- Job: close the outer end of a planetary gear in a robot's arm joint, and hold the end bearing of its sun shaft.
- Datum: outer face of the ring gear, on the joint's axis, z outward, mm.
- Ring gear: 80 diameter; on a 70.5 circle four M4 threads at 60°, 120°, 240° and 300°, and two 4 mm dowels at 0° and 180°.
- Planets end at z -0.5 and must stay in.
- Sun shaft: 14.5 diameter up to z 1, then a 12 journal to z 7, for a sealed bearing 12 × 24 × 6.
- An arm plate lies on the lid's outer face. It has a 20 hole in the middle; the same screws and dowels pass through it.
- Torque between gear and plate: 130 N m at peak.
- Dust and rain. Four are made a year.

The bearing sets the thickness: 6 mm of seat and a 1 mm lip make 7 mm. The arm plate's 20 mm hole is smaller than the 24 mm bearing, so plate and lip hold it between them without a circlip. The lip's 21 mm bore clears the shaft by more than 3 mm all round.

It is a disc with one bore, so it is turned from 6061-T6, with the holes made on the mill. At 80 mm it is flush with the ring gear. It is painted against the weather.

Torque goes through the dowels. 130 N m across 70.5 mm is 1.84 kN on each, and even if the lid took all of that, its 7 mm length would see 66 MPa. The dowel holes are 3.98 mm, for a press fit, and are reamed together with the gear and the arm plate so that all three line up. The four screws only clamp.

The model, in build123d:

```python
"""Drum lid."""

import math
from build123d import *

Z = Vector(0, 0, 1)


def sin(degrees):
    return math.sin(math.radians(degrees))


def cos(degrees):
    return math.cos(math.radians(degrees))


def circle_of(d, count, first=0):
    return [(d / 2 * cos(first + k * 360 / count), d / 2 * sin(first + k * 360 / count)) for k in range(count)]


PITCH = {2: 0.4, 2.5: 0.45, 3: 0.5, 4: 0.7, 5: 0.8, 6: 1, 8: 1.25}  # ISO metric coarse
CLEAR = {2: 2.4, 2.5: 2.9, 3: 3.4, 4: 4.5, 5: 5.5, 6: 6.6, 8: 9}  # ISO 273 medium
BEARINGS = {"6908": (40, 62, 12), "6804": (20, 32, 7), "6805": (25, 37, 7), "6004": (20, 42, 12), "6901": (12, 24, 6), "6801": (12, 21, 5), "6806": (30, 42, 7)}
LEAD_IN = 0.5  # chamfer on shaft ends, spigots and bores
TIGHT = 0.01  # of a bearing's ring in its housing (N6), or on a journal at a shaft's end (k5)
PRESS = 0.02  # by which the hole for a dowel, or for a ring that only the fit holds, is under size
LID_T = 7
RING_D = 80
DRUM_SCREWS, DRUM_DOWELS = [p for k, p in enumerate(circle_of(70.5, 6)) if k % 3], circle_of(70.5, 2)


def spun(points, origin=(0, 0, 0), axis=Z):
    """The solid of an outline of (diameter, height) turned about an axis."""
    solid = Solid.revolve(Face(Wire.make_polygon([(d / 2, 0, z) for d, z in points])), 360, Axis.Z)
    return solid.moved(Location(Plane(origin, z_dir=axis)) if axis != Z else Location(origin))


def contour(steps, inside=False):
    """(diameter, height) along steps of (diameter, length), with a lead-in on every edge that stands out."""
    points, z, out = [], 0, -1 if inside else 1
    for k, (d, length) in enumerate(steps):
        before, after = (steps[j][0] if 0 <= j < len(steps) else d - out * 9 for j in (k - 1, k + 1))
        lead = [LEAD_IN * (d > 0 and length > 1.2 and out * (d - other) > 1.5) for other in (before, after)]
        points += [(d - out * 2 * lead[0], z), (d, z + lead[0])] if lead[0] else [(d, z)]
        z += length
        points += [(d, z - lead[1]), (d - out * 2 * lead[1], z)] if lead[1] else [(d, z)]
    return points


def note(part, kind, **sizes):
    """Keeps a feature's sizes with the piece, as a drawing's hole table does."""
    part.__dict__.setdefault("table", []).append(dict(kind=kind, **sizes))


def done(part):
    piece = part.part
    piece.table = getattr(part, "table", [])
    return piece


def turned(part, outside, bore=None):
    length = sum(step[1] for step in outside)
    bore = [(bore, length)] if isinstance(bore, (int, float)) else bore
    add(spun(contour(outside) + (contour(bore, True)[::-1] if bore else [(0, length), (0, 0)])))
    note(part, "turned", outside=outside, bore=bore, length=length)


def at(points, z):
    return [Vector(p[0], p[1], z) for p in points]


def holes(part, points, way, d, depth, blind=False, sink=0, recess=None, tap=0, ream=False):
    """Holes from points along way. sink: a countersink's diameter; recess: a counterbore's diameter and depth."""
    core = round(tap - PITCH[tap], 2) if tap else d
    drilled = depth + (3 * PITCH[tap] if tap and blind else 0)
    mouth = [(sink, 0), (d, (sink - d) / 2)] if sink else [(recess[0], 0), recess, (d, recess[1])] if recess else [(d, 0)]
    floor = [(d, depth), *([(core, depth), (core, drilled)] if drilled > depth else []), (0, drilled + blind * core / 2 * math.tan(math.radians(20)))]
    add([spun([(0, 0), *mouth, *floor], Vector(p), way) for p in points], mode=Mode.SUBTRACT)
    note(part, "holes", points=[Vector(p) for p in points], way=way, d=d, core=core, depth=depth, drilled=drilled, blind=blind, sink=sink, recess=recess, tap=tap, ream=ream)


def cleared(part, points, way, m, depth, recess=None):
    holes(part, points, way, CLEAR[m], depth, recess=recess)


_, seat, width = BEARINGS["6901"]
with BuildPart() as lid:
    turned(lid, [(RING_D, LID_T)], [(21, LID_T - width), (seat - TIGHT, width)])
    cleared(lid, at(DRUM_SCREWS, LID_T), -Z, 4, LID_T)
    holes(lid, at(DRUM_DOWELS, LID_T), -Z, 4 - PRESS, LID_T, ream=True)

result = done(lid)
```
